A drone's spray tank stands on four brackets, one on each landing leg.
- The leg is a 20 mm tube with a 1 mm wall. It leans 15 degrees, toward the tank as it rises.
- The tank offers a level seat, facing down: the 12 mm flange of an M4 threaded insert, 42.8 mm inboard of the leg's axis at that height.
- The seat lies in a recess 26 mm wide, which ends 16 mm beyond the insert.
- Tanks vary by 1% in size, which moves the insert by up to 1.4 mm along the bracket and 0.7 mm across it.
- The bracket must slide along the leg during assembly, then hold fast without crushing it.
- In a hard landing each one carries 310 N downward.
- Pesticide and rain reach it.
- 1,200 a year are needed.

The leg leans and the tank's seat is level, so one piece has to join the two directions. I mill it from 6061 bar: a level tab, and a ring bored at 15 degrees.

The ring is 16 mm high with a 20.05 mm bore, which slides on the leg. Over that height the bore wanders 4.3 mm sideways, and a round ring of 25 mm would be cut through at its ends. An oval of 30 x 25 mm keeps about 2.5 mm of wall all round. A 1.5 mm slit and one M4 screw close it.

The tab is 16 mm wide and 5 mm thick. From insert to ring the lever is 27 mm, so 310 N gives 8.4 N m and 126 MPa at the root, under half of the alloy's yield. Cutter radii of 5.5 mm ease the corners there in plan. The load pulls open the corner between the tab's top and the ring, and a sharp corner there would invite a crack. So the ring is flat on that side, and a 1 mm radius runs straight across the tab's whole width. The stress peaks in it at about 1.6 times 126 MPa, or 200 MPa, still under the yield of 276 MPa. A slot of 10 x 6 mm lets the M4 screw follow the tank by 3 mm each way along the tab and 1 mm across it.

The part in CadQuery (millimetres):

```python
"""Tank clamp. A level tab under the tank's ledge, on a ring that is bored at the leg's lean.

The origin lies on the leg's axis at the ring's mid-height, 3 mm above the tank's seat; there the insert is 42.0 mm away, toward -x.
"""

import math
import cadquery as cq

SLIT, MILL_R = 1.5, 5.5
ROOT_R = 1  # between the tab's top and the ring, where the landing load pulls
LEG_D = 20
SPLAY = 15
SKID_X = 268
SKID_Z = 20
GRIP_D = 25
GRIP_W = 46
GRIP_T = 12
GRIP_SCREW_Y = 18.5
HANGER_H, HANGER_TAB, HANGER_W, HANGER_SLOT, HANGER_OVAL = 16, 5, 16, 4, 5  # the slot takes up the moulding's 1%
FLANGE_T = 1.5
LEDGE_Z = 362
LEDGE_X = 134
CLEAR = {3: 3.4, 4: 4.5}

GRIP_BORE = LEG_D + 0.05

HANGER_Z = LEDGE_Z - FLANGE_T - HANGER_TAB + HANGER_H / 2
HANGER_X = SKID_X - (HANGER_Z - SKID_Z) * math.tan(math.radians(SPLAY))
HANGER_REACH = HANGER_X - LEDGE_X

# The ring with its lugs
clamp = (
    cq.Workplane("XY")
    .slot2D(HANGER_OVAL + GRIP_D, GRIP_D)
    .extrude(HANGER_H / 2, both=True)
    .union(cq.Workplane("XY").box(GRIP_T, GRIP_W / 2, HANGER_H, centered=(True, False, True)))
    .edges("|Z")
    .filter(lambda e: abs(abs(e.Center().x) - GRIP_T / 2) < 0.01 and e.Center().y < GRIP_D / 2)
    .fillet(MILL_R)
)

# The arm out to the ledge
arm_length = HANGER_REACH + HANGER_SLOT / 2
arm = (
    cq.Workplane("XY")
    .center(-arm_length / 2, 0)
    .slot2D(arm_length + HANGER_W, HANGER_W)
    .extrude(HANGER_H / 2, both=True)
)
clamp = (
    clamp.union(arm)
    .edges("|Z")
    .filter(lambda e: abs(abs(e.Center().y) - HANGER_W / 2) < 0.01 and -GRIP_D < e.Center().x < 0)
    .fillet(MILL_R)
)

# A straight cut down to the tab's top leaves the ring flat there, and the radius runs from side to side
above_tab = cq.Workplane(
    "XY", origin=(-2 * HANGER_REACH - (HANGER_OVAL + GRIP_D) / 2, 0, HANGER_TAB - HANGER_H / 2)
).box(2 * HANGER_REACH, GRIP_W, HANGER_H, centered=(False, True, False))
clamp = clamp.cut(above_tab).edges("|Y").edges(">>Z[1]").fillet(ROOT_R)

slot = (
    cq.Workplane("XY")
    .center(-HANGER_REACH, 0)
    .slot2D(HANGER_SLOT + 6, 6)
    .extrude(-HANGER_H)
)
bore = (
    cq.Workplane("XY")
    .circle(GRIP_BORE / 2)
    .extrude(HANGER_H, both=True)
    .rotate((0, 0, 0), (0, 1, 0), -SPLAY)
)
slit = cq.Workplane("XY").box(SLIT, GRIP_W, 2 * HANGER_H, centered=(True, False, True))

# Clear in the near lug, tapped M4 in the far one
screw = cq.Workplane("YZ", origin=(0, GRIP_SCREW_Y, 0))
clear_hole = screw.circle(CLEAR[4] / 2).extrude(GRIP_T / 2)
tapped_hole = screw.circle(4 / 2).extrude(-GRIP_T / 2)

result = clamp.cut(slot).cut(bore).cut(slit).cut(clear_hole).cut(tapped_hole)
```
